Cooling water enters and leaves an RF capacitor through two of these, so 4,000 are needed a year.

Each stands in a copper socket 13 mm across and 9 mm deep, whose floor is z = 0. The permanent joint there must hold 2 bar and must not be twisted when the hose is tightened.

- Hose end: at z = 50, ISO 228 G1/8 male with a 60 degree cone.
- Flow: 1 l/min, through at least a 4 mm bore.
- From z = 9 to 13 it passes an opening 11.8 mm wide.
- Beyond that, up to z = 43.5, a round housing of 31 mm diameter stands with its axis 22 mm from the nipple's.
- The terminal plate's face is at z = 20, so tools reach only what lies beyond it.
- Clean water, indoors.

Stainless 316L resists the water and takes a firm hose thread. It is turned from bar, with the spanner flats milled afterwards.

The foot is 12.94 mm across, which leaves 0.06 mm for braze filler, and is nickel-plated so that the filler wets it. Above the socket the shank drops to 11 mm. That clears the 11.8 mm opening by 0.4 mm a side and the housing by 1 mm.

Tightening the union would twist the brazed foot, so a hexagon 10 mm across flats takes a second spanner. It lies from z = 33 to 41, well beyond the plate. A 2 mm relief of 8.3 mm diameter lets the thread tool run out, then come 7 mm of G1/8 thread. The bore is 4 mm and opens into the 60 degree cone, 7.5 mm at the mouth.

The part in build123d (millimetres):

```python
"""Water nipple. A second spanner holds its hexagon while the union is tightened."""

from build123d import *

EDGE = 0.3  # the foot stops this far below the socket's mouth
BRAZE_PLAY = 0.06  # on the diameter
RING_EDGE = 0.5
WATER_BORE = 4
SOCKET_D = 13
SOCKET_DEPTH = 9
NIPPLE_D, NIPPLE_L, NIPPLE_AF, NIPPLE_HEX_L, NIPPLE_RELIEF_D, NIPPLE_CONE_D = 11, 50, 10, 8, 8.3, 7.5
PORT_THREAD_D = 9.73
PORT_THREAD_L = 7
RELIEF_W = 2


def boss(d, z0, z1, mode=Mode.ADD):
    with Locations((0, 0, (z0 + z1) / 2)):
        Cylinder(d / 2, abs(z1 - z0), mode=mode)


def bore(d, z0, z1):
    boss(d, z0, z1, Mode.SUBTRACT)


def rims(builder, *places):
    """The circular edges at these (diameter, z)."""
    return [e for e in builder.edges().filter_by(GeomType.CIRCLE)
            if any(abs(2 * e.radius - d) + (e.arc_center - Vector(0, 0, z)).length < 1e-3 for d, z in places)]


thread, cone = NIPPLE_L - PORT_THREAD_L, (NIPPLE_CONE_D - WATER_BORE) / 2 * 3 ** 0.5
with BuildPart() as nipple:
    boss(SOCKET_D - BRAZE_PLAY, 0, SOCKET_DEPTH - EDGE)
    boss(NIPPLE_D, 0, thread - RELIEF_W)
    with BuildSketch(Plane.XY.offset(thread - RELIEF_W)):
        Circle(NIPPLE_D)
        RegularPolygon(NIPPLE_AF / 2, 6, major_radius=False, mode=Mode.SUBTRACT)
    extrude(amount=-NIPPLE_HEX_L, mode=Mode.SUBTRACT)
    boss(NIPPLE_RELIEF_D, thread - RELIEF_W, thread)
    boss(PORT_THREAD_D, thread, NIPPLE_L)
    chamfer(rims(nipple, (SOCKET_D - BRAZE_PLAY, 0), (PORT_THREAD_D, NIPPLE_L)), RING_EDGE)
    bore(WATER_BORE, 0, NIPPLE_L)
    with Locations((0, 0, NIPPLE_L - cone / 2)):
        Cone(WATER_BORE / 2, NIPPLE_CONE_D / 2, cone, mode=Mode.SUBTRACT)

result = nipple.part
```
